Inside a line-marking robot a 4 kg battery, 190 mm wide, 130 mm deep and 150 mm high, stands loose on a flat shelf and must stay put when the machine is carried tilted or jolted, which we take as 120 N in any direction. From the battery's centre, the shelf has M4 threads at 108 mm to the sides and 25 mm fore and aft, and is flat to 118 mm at the sides; cables pass 160 mm above the shelf, and plugs on the battery's front reach up to 81.3 mm to the side and must stay free. The space is dry, the battery must lift out upwards once the part is off, and 200 are needed a year.

The battery has to be held down and kept from sliding both ways, so I fold one bridge from 1.5 mm 5052 sheet.

Its two legs stand 0.5 mm off the battery's sides. A 14 mm lip on each leg's front and rear edge reaches round the corner and stops fore and aft movement, again with 0.5 mm of play. The lips end 83 mm from the centre, so they miss the plugs by 1.7 mm and the battery's front stays open.

The top lies 4 mm above the battery. Sponge strips 6 mm thick, glued beneath it, are squeezed by a third and take up the battery's height tolerance. The whole stands 155.5 mm high, under the cables. Feet 80 mm wide and 20 mm long end at 117 mm, on the flat of the shelf. Four 4.5 mm holes take the screws, about 30 N each when the 120 N acts upwards.

CAD program (CadQuery, mm):

```python
"""Battery strap."""

import cadquery as cq

SKIN_T = 1.5
CLEAR = {3: 3.4, 4: 4.5, 5: 5.5, 6: 6.6}  # clearance holes
BATTERY_SIZE = (190, 130, 150)
STRAP_FOOT, STRAP_W, STRAP_LIP, STRAP_PITCH = 20, 80, 14, (216, 50)
PAD_GAP = 4
BEND_R = SKIN_T  # inside radius
OUTER_R = BEND_R + SKIN_T

x, y, z = BATTERY_SIZE[0] / 2 + SKIN_T + 0.5, BATTERY_SIZE[1] / 2 + SKIN_T + 0.5, BATTERY_SIZE[2] + PAD_GAP + SKIN_T
flat = y - SKIN_T - BEND_R

# top and legs
inside = (
    cq.Workplane("XY", origin=(0, 0, OUTER_R))
    .box(2 * (x - SKIN_T), 2 * flat, z - SKIN_T - OUTER_R, centered=(True, True, False))
    .edges("|Y and >Z")
    .fillet(BEND_R)
)
strap = (
    cq.Workplane("XY", origin=(0, 0, OUTER_R))
    .box(2 * x, 2 * flat, z - OUTER_R, centered=(True, True, False))
    .edges("|Y and >Z")
    .fillet(OUTER_R)
    .cut(inside)
)

# lips, folded inward from the sides of the legs
lip_length = z - 3 * STRAP_LIP
lip_plane = cq.Workplane("XY", origin=(0, 0, STRAP_LIP))
lips = (
    lip_plane.rect(2 * x, 2 * y)
    .extrude(lip_length)
    .edges("|Z")
    .fillet(OUTER_R)
    .cut(lip_plane.rect(2 * (x - SKIN_T), 2 * (y - SKIN_T)).extrude(lip_length).edges("|Z").fillet(BEND_R))
    .cut(lip_plane.rect(2 * (x - STRAP_LIP), 2 * y + 2).extrude(lip_length))
)

# feet, folded outward from the bottom of the legs
foot = (
    cq.Workplane("XZ")
    .moveTo(x + STRAP_FOOT, 0)
    .lineTo(x + BEND_R, 0)
    .tangentArcPoint((x - SKIN_T, OUTER_R), relative=False)
    .lineTo(x - SKIN_T, STRAP_LIP)
    .lineTo(x, STRAP_LIP)
    .lineTo(x, OUTER_R)
    .tangentArcPoint((x + BEND_R, SKIN_T), relative=False)
    .lineTo(x + STRAP_FOOT, SKIN_T)
    .close()
    .extrude(STRAP_W / 2, both=True)
)

holes = cq.Workplane("XY").rarray(*STRAP_PITCH, 2, 2).circle(CLEAR[4] / 2).extrude(6, both=True)

result = strap.union(lips).union(foot).union(foot.mirror("YZ")).cut(holes)
```
